We need the swinging support for the sample tube of a benchtop flow cytometer. The round-bottomed 12 mm tube stands on it during a run. To change tubes, the user swings it 90 degrees to the front.

Datum is the pivot axis and the part's top face; x points to the front, y to the right. The tube's axis is at (0, -43). The top face slides, without grease, on a fixed aluminium post. From that post a 5 mm stop pin reaches 10 mm down at (-13, 0), and a sprung 3.5 mm ball presses down at (13, 0), with 7 N when it is out and up to 14 N when it is pushed in.

The pivot is an 8 mm shoulder, 25 mm long. It also carries a 1.6 mm washer and a spring under the part; the spring gives the wanted 31 N at 11.4 mm length.

Both end positions must hold by themselves. Swinging should take 5 N at most, 55 mm from the pivot. Users may hold a tube up to 3.5 mm too low as the support returns. Swung forward, it must stay within 35 mm of the pivot on the tube's side. Yearly need: 600.

The spring's friction steadies this arm through its swing, and the arm runs dry on aluminium. Acetal slides well that way. At 600 a year I mill it from plate.

The shoulder fixes the thickness: 25 - 1.6 - 11.4 = 12 mm. With a friction coefficient of about 0.2 and mean radii of about 12 mm at the post and 5 mm at the spring's end, the spring's 31 N needs roughly 31 x 0.2 x 17 / 55 = 1.9 N at the finger. Leaving an end position takes more, as the ball must climb the dimple's 45 degree flank. It presses with about 8 N there, which takes 8 x (1 + 0.2) / (1 - 0.2) = 12 N at 13 mm from the pivot, or 12 x 13 / 55 = 2.8 N at the finger. Together that is 4.7 N, only just under the 5 N allowed. That is still to be tested.

Round the pivot the arm is a disc of 19 mm radius. A curved slot, 5.3 mm wide, runs through it over 90 degrees, and its ends meet the stop pin. Two conical dimples, 2.8 mm wide, catch the ball at both ends of the swing.

The arm is 22 mm wide and runs 17 mm past the tube's axis, which leaves a place to push. The edge that leads on the way back has a 30 degree ramp, 3.5 mm high, so a tube held low is lifted instead of knocked.

CAD program (OpenSCAD, mm):

```openscad
// Stage arm.

$fn = 96;

ARM_L = 43;
ARM_W = 22;
ARM_T = 12;
ARM_BORE = 8.1;
STAGE_SWING = 90;
STOP_R = 13;
// lifts a tube that is held low
RAMP_Y = -30;
RAMP_H = 3.5;
RAMP_ANGLE = 30;
// under the tube, and swung forward
DIMPLE_D = 2.8;
DIMPLES = [[STOP_R, 0], [0, -STOP_R]];
STOP_D = 5;

run = RAMP_H / tan(RAMP_ANGLE);
eps = 0.01;

// Conical cutter, point down, with radius r at z = 0
module pit(r, h) {
    translate([0, 0, -h])
        cylinder(h = h + eps, r1 = 0, r2 = r * (h + eps) / h);
}

// Its ends stop the swing.
module stop_slot() {
    w = STOP_D + 0.3;
    steps = 48;
    start = 180 - STAGE_SWING;
    angles = [for (i = [0 : steps]) start + STAGE_SWING * i / steps];

    polygon(concat(
        [for (a = angles) (STOP_R + w / 2) * [cos(a), sin(a)]],
        [for (i = [steps : -1 : 0]) (STOP_R - w / 2) * [cos(angles[i]), sin(angles[i])]]
    ));
    for (a = [start, 180])
        rotate(a) translate([STOP_R, 0]) circle(d = w);
}

module outline() {
    // fillets where the arm meets the disc
    offset(r = -4) offset(delta = 4) {
        circle(19);
        hull()
            for (y = [0, -ARM_L - 6])
                translate([0, y]) circle(d = ARM_W);
    }
}

difference() {
    translate([0, 0, -ARM_T])
        linear_extrude(ARM_T)
            difference() {
                outline();
                stop_slot();
                circle(d = ARM_BORE);
            }

    for (p = DIMPLES)
        translate(p) pit(DIMPLE_D / 2, DIMPLE_D / 2);

    // the ramp runs out in a cone
    hull()
        for (x = [-ARM_W / 2 - 1, -ARM_W / 2], y = [RAMP_Y, RAMP_Y - ARM_L])
            translate([x, y, 0]) pit(run, RAMP_H);
}
```
